Over a ballast tank in the stern of an undersea vehicle there is a space that should give buoyancy: 22 kg of lift or more, at 300 m and 3.0 MPa. The piece may take 150 mm of the hull's length.

Dimensions are from the hull's axis, x across and z up. The tank lies across the hull and is 457.2 in diameter. Two square struts run along the hull at x = ±130; they are 50.8 wide and their tops are at z = 425.4. Tank lugs with their screw heads stand outside the struts, out to x = ±190, and stay below the struts' tops. The struts have M12 threads for upright rods at mid length. The skin's inside radius shrinks to 609 at the aft end. A radio on a shelf 310 wide must stand on top at z = 520, with its cables beside it.

Three a year.

Only volume counts here, so I fill the space with rigid closed-cell foam of 250 g/L and cut away what the neighbours need. It is one slab, 150 mm thick, routed half way from each side.

The outside has a radius of 598, which leaves 11 mm to the skin at its tight end. The underside is flat at z = 234.6, 6 mm over the tank. Two notches, from x = 92 to 196 on each side, pass struts, lugs and screw heads. Their tops lie at z = 425.4, so the slab sits on the struts and the tank carries none of it.

The top is cut flat at z = 520 over a width of 332 mm, as a seat for the shelf with room for cables. Two upright 16 mm holes at x = ±130 take the M12 rods, which clamp 95 mm of foam onto the struts.

The face measures about 0.225 m², so the slab has 34 L and lifts 34 × (1.025 − 0.25) = 26 kg.

The part in CadQuery (millimetres):

```python
"""Aft tank foam. Here x is across and y up from the hull's axis (the brief's z); z runs forward from the slab's aft face."""

import cadquery as cq

CORNER = 9  # inside corners of routed plates
STRUT, STRUT_A, STRUT_B = 50.8, 130, 400
TUBE_D = 457.2
SLAB_T = 150
TANK_SLAB_R, TANK_SLAB_SEAT = {"Tank foam": 636, "Aft tank foam": 598, "Tail foam": 555}, 520

STRUT_TOP = STRUT_B + STRUT / 2
TANK_TOP = TUBE_D / 2 + 6


def tank_slab(radius, thickness):
    """Stands on the upper struts, astride the tank's lugs."""
    above_tank = (
        cq.Workplane("XY")
        .center(0, TANK_TOP + radius / 2)
        .rect(2 * radius, radius)
        .extrude(thickness)
    )
    strut_notches = (
        cq.Workplane("XY")
        .pushPoints([(s * (STRUT_A + 14), STRUT_TOP - 150) for s in (-1, 1)])
        .rect(104, 300)
        .extrude(thickness)
        .edges("|Z")
        .fillet(CORNER)
    )
    # room for nuts and cables
    top_notch = (
        cq.Workplane("XY")
        .center(0, TANK_SLAB_SEAT + 100)
        .rect(2 * STRUT_A + 72, 200)
        .extrude(thickness)
        .edges("|Z")
        .fillet(CORNER)
    )
    return (
        cq.Workplane("XY")
        .circle(radius)
        .extrude(thickness)
        .intersect(above_tank)
        .cut(strut_notches)
        .cut(top_notch)
    )


tank_slab_bolts = (
    cq.Workplane("XZ", origin=(0, TANK_SLAB_SEAT, SLAB_T / 2))
    .pushPoints([(x, 0) for x in (-STRUT_A, STRUT_A)])
    .circle(16 / 2)
    .extrude(TANK_SLAB_SEAT - STRUT_TOP)
)

result = tank_slab(TANK_SLAB_R["Aft tank foam"], SLAB_T).cut(tank_slab_bolts)
```
